- Raises and lowers a roller carriage by hand, to suit a rotor's journal. Two per machine, 60 a year.
- Upper end: fixed to the carriage's underside, which has a hole 8 across and 18 deep, crossed by a 3 mm hole 7 up. The screw must not turn.
- Lower end: a nut turns in the top of a steel bridge, reaching 10 above its surface and 16 below. The nut's thread will follow yours.
- Under the nut the bridge has a hole 13 across, down to 84 below the surface.
- The carriage's underside travels from 26 to 88 above the bridge.
- Load 1.6 kN, downwards. It must stay put when the hand lets go.
- Oiled weekly.

The two ends of travel set the length. At the top, 88 up, the screw must still fill the nut down to 16 below the bridge, which takes 104. I make it 106 below the carriage. At the bottom it then reaches 80 into the hole, 4 short of its floor.

M12 is the largest common thread that passes the 13 hole. Its core carries 1.6 kN at 21 MPa, and its pitch of 1.75 holds itself.

The top 14 stay plain, since they never reach the nut. Above them a spigot of 7.9, 14 long, enters the carriage. The load rests on the shoulder round it; a 3 mm cross pin stops the screw turning. It is turned from 12 mm C45 bar and blackened.

The part in build123d (millimetres):

```python
"""Height screw."""

from build123d import *

X = (1, 0, 0)
Y = (0, 1, 0)
Z = (0, 0, 1)
NX = (-1, 0, 0)
CUT = Mode.SUBTRACT
LIFT_L = 106
LIFT_SPIGOT = 8
PINNED_L = 14


def on(at, way=Z, x_dir=None):
    """A place whose z points along way."""
    return Plane(origin=at, z_dir=way, x_dir=x_dir or (Y if way in (X, NX) else X)).location


def boss(points, way, d, length, mode=Mode.ADD):
    with Locations(*[on(p, way) for p in points]):
        Cylinder(d / 2, length, align=(Align.CENTER, Align.CENTER, Align.MIN), mode=mode)


def drill(points, way, d, depth):
    boss(points, way, d, depth, CUT)


def turned(profile, mode=Mode.ADD, corner=chamfer):
    """Revolves a closed profile of (diameter, z) about z; a third size breaks that corner."""
    with BuildSketch(Plane.XZ) as half:
        with BuildLine():
            Polyline([(p[0] / 2, p[1]) for p in profile], close=True)
        make_face()
        for d, z, size in (p for p in profile if len(p) == 3 and p[2]):
            corner(half.vertices().sort_by_distance((d / 2, z, 0))[0], size)
    revolve(half.sketch, Axis.Z, mode=mode)


def stepped(start, steps, lead=0.0, mode=Mode.ADD, edge=0.0):
    """A shaft or bore along z from (diameter, end) steps, with a lead-in at both ends and a chamfer on each shoulder's edge."""
    rim = [(steps[0][0], start, lead)]
    for (d, z), (following, _) in zip(steps, steps[1:]):
        rim += [(d, z, edge * (d > following + 3 * edge)), (following, z, edge * (following > d + 3 * edge))]
    turned([(0, start), *rim, (*steps[-1], lead), (0, steps[-1][1])], mode)


with BuildPart() as screw:
    stepped(-LIFT_L, [(12, 0), (LIFT_SPIGOT - 0.1, PINNED_L)], 1)
    drill([(-LIFT_SPIGOT, 0, PINNED_L / 2)], X, 3, 2 * LIFT_SPIGOT)

result = screw.part
```
